A decorative front of about 3.1 kg hangs on the end of a sheet-metal housing that travels with a machine and accelerates at 0.8 g. Two crosspieces inside the housing hold it. Design the crosspiece. It fits between two upright sheet walls, 158.2 apart inside, and is fixed permanently to both. The front has a square tube, 30 high, that lies flat against it, with two M4 threads 90 apart on the tube's centre line. The screws are driven from inside the housing, so that none show and the front can come off for repainting. 800 a year.

Each crosspiece carries half of 3.1 kg, some 15 N of weight and 12 N from acceleration, so strength settles nothing. What counts is a flat, firm face for the tube and enough metal to weld to thin walls.

A plain mild steel strip of 4.76 mm, laser-cut to 158.2 x 30, gives both. Its length fills the gap between the walls, so it also sets their spacing while it is welded in. Its height matches the tube's, which then bears over its full flat.

Two 4.5 clearance holes stand 90 apart on the centre line. The threads are in the tube, so the strip needs no tapping, and the holes leave a little room to set the front straight before tightening.

The part in CadQuery (millimetres):

```python
"""Loop strap."""

import cadquery as cq

SKIN = 1.9  # covers
STRAP = 4.76
CLEAR = {3: 3.4, 4: 4.5, 5: 5.5, 6: 6.6, 8: 9, 10: 11}  # clearance holes to ISO 273
HOUSING_OUT = 1165
HOUSING_IN = 1003
LOOP_W = HOUSING_OUT - HOUSING_IN
LOOP_TUBE = (30, 30, 3)  # the front's square tube, with its wall
LOOP_SCREWS = [(-45, 0), (45, 0)]

result = (
    cq.Workplane("XZ")
    .rect(LOOP_W - 2 * SKIN, LOOP_TUBE[1])
    .pushPoints(LOOP_SCREWS)
    .circle(CLEAR[4] / 2)
    .extrude(-STRAP)
)
```
